- One half of the funnel under a laser cutter's bed. It leads hot offcuts into drawers and holds the fume in. The other half, turned round, meets it at the bed's middle.
- Datum: bed's middle, y along the bed, x across, heights down from the bearers' underside.
- Bearers: 60 mm wide, across the bed at y = 0, 660 and 1320, with M4 threads at x = ±700, 15 mm either side of each middle line.
- Frame beams: inner faces at x = ±730.
- Drawers: centred on y = 0 and 1020, 444 mm wide along y, catching from x = -376 to 376, rims 334 mm down.
- Exhaust pipe: 200 mm outside, upright, at x = 0, y = 510. A separate roof covers the floor between the drawers, and a separate slope closes the far end.
- Load: about 20 kg of scrap.
- 300 a year.

Scrap has to slide off by itself, so both sides slope at 45 degrees, from near the frame beams down to a floor 720 mm wide. The half is one piece of 1.2 mm DC01, laser cut and given four straight bends, and it stays open at both ends.

Flanges along the top lie flat under the bearers and stop 6 mm short of the frame beams. Ten 5.5 mm holes in them take M4 screws with room for the welded frame's errors.

The floor sits 330 mm down, just over the drawer rims. Its openings are 704 x 420 mm, smaller than the drawers each way, so nothing falls beside them; the one at the bed's middle is shared with the other half. A 200.1 mm hole locates the exhaust pipe for welding. Exposed edges are broken by 0.3 mm, but the seam edge stays square for its butt weld.

The part in FreeCAD (millimetres):

```python
"""Hopper. One half, from the bed's middle; it hangs under the bearers. Its floor is open over the drawers.
z is measured up from the workshop's floor; the bearers' underside is at z = 690."""

import math

import FreeCAD as App
import Part
from FreeCAD import Vector

Y, Z = Vector(0, 1, 0), Vector(0, 0, 1)
SIDES = (-1, 1)  # left, right
CLEAR = {3: 3.4, 4: 4.5, 5: 5.5, 6: 6.6, 8: 9}
THIN = 1.2
EDGE_BREAK, OPENING = 0.3, 11  # on the cut edges of sheets that a hand meets, and in holes from this size
FRAME_IN = 730
BEARER_Z = (690, 770)
BED_MID = 1720
BEARER_Y = [BED_MID + k * 660 for k in range(-2, 3)]
HOPPER_L, HOPPER_Z, HOPPER_FLOOR, HOPPER_EDGE = 1350, (360, BEARER_Z[0] - THIN), 360, FRAME_IN - 6  # of each half
HOPPER_SCREW_X, HOPPER_SCREW_PITCH = 700, 30
CHUTE_PITCH = 1020
CHUTE_W = 420
CHUTE_LEDGE = 8
SPIGOT_D = 200


def outline(corners):
    """A closed face; each corner is a point and its radius."""
    edges, ends = [], []
    for (before, _), (p, radius), (after, _) in zip(corners[-1:] + corners[:-1], corners, corners[1:] + corners[:1]):
        a, b = (before - p).normalize(), (after - p).normalize()
        half = a.getAngle(b) / 2
        reach = radius / math.tan(half)
        start, end = p + a * reach, p + b * reach
        if radius:
            middle = p + (a + b).normalize() * (radius / math.sin(half) - radius)
            edges.append(Part.Arc(start, middle, end).toShape())
        ends.append((start, end))
    edges += [Part.makeLine(a[1], b[0]) for a, b in zip(ends, ends[1:] + ends[:1])]
    return Part.Face(Part.Wire(Part.sortEdges(edges)[0]))


def inset(line, t):
    """An open line in (x, z), moved by t to its left."""
    normals = [(b - a).normalize().cross(Y) for a, b in zip(line, line[1:])]
    pairs = zip([normals[0], *normals], [*normals, normals[-1]])
    return [p + (m + n) * (t / (1 + m.dot(n))) for p, (m, n) in zip(line, pairs)]


def folded(length, line, t):
    """Sheet of thickness t that lies to the left of the line, bent at an inner radius of t."""
    turns = [(b - a).cross(c - b).dot(Y) for a, b, c in zip(line, line[1:], line[2:])]
    radii = [(0, 0), *[(2 * t, t) if turn < 0 else (t, 2 * t) for turn in turns], (0, 0)]
    corners = [(p, r[0]) for p, r in zip(line, radii)] + [(p, r[1]) for p, r in zip(inset(line, t), radii)][::-1]
    return outline(corners).extrude(Y * length)


def break_edges(sheet, t, seam_y):
    """Chamfers a sheet's outline and openings on both faces; screw holes and a thin butt seam stay square.
    A piece "as_cut" has not yet had its edges brushed."""
    rims = []
    for edge in sheet.Edges:
        middle = edge.CenterOfMass
        through = abs(edge.Length - t) < 0.001
        bend = abs(edge.Length - HOPPER_L) < 0.001 and abs(middle.x) < HOPPER_EDGE - 0.001
        screw_hole = edge.isClosed() and edge.Length < math.pi * OPENING
        seam = abs(middle.y - seam_y) < 0.001
        if not (through or bend or screw_hole or seam):
            rims.append(edge)
    return sheet.makeChamfer(EDGE_BREAK, rims)


HOPPER_SCREWS = [(side * HOPPER_SCREW_X, y) for middle in BEARER_Y for side in SIDES
                 for y in [middle - BED_MID + k * HOPPER_SCREW_PITCH / 2 for k in SIDES] if y > 0]
HOPPER_KNEE = HOPPER_FLOOR + HOPPER_Z[1] - HOPPER_Z[0]  # the sides slope at 45 degrees
HOPPER_LINE = [Vector(-HOPPER_EDGE, 0, HOPPER_Z[1]), Vector(-HOPPER_KNEE, 0, HOPPER_Z[1]),
               Vector(-HOPPER_FLOOR, 0, HOPPER_Z[0]), Vector(HOPPER_FLOOR, 0, HOPPER_Z[0]),
               Vector(HOPPER_KNEE, 0, HOPPER_Z[1]), Vector(HOPPER_EDGE, 0, HOPPER_Z[1])]
as_cut = False

hopper = folded(HOPPER_L, HOPPER_LINE, THIN)
cuts = []
for y in (0, CHUTE_PITCH):
    u, v, z = HOPPER_FLOOR - CHUTE_LEDGE, CHUTE_W / 2, HOPPER_Z[0] - THIN
    corners = [(Vector(a * u, y + b * v, z), 5) for a, b in ((-1, -1), (1, -1), (1, 1), (-1, 1))]
    cuts.append(outline(corners).extrude(Z * (2 * THIN)))
cuts.append(Part.makeCylinder((SPIGOT_D + 0.1) / 2, THIN, Vector(0, CHUTE_PITCH / 2, HOPPER_Z[0])))
cuts += [Part.makeCylinder(CLEAR[5] / 2, THIN, Vector(x, y, HOPPER_Z[1])) for x, y in HOPPER_SCREWS]
hopper = hopper.cut(cuts)
if not as_cut:
    hopper = break_edges(hopper, THIN, seam_y=0)

result = hopper
Part.show(result)
```
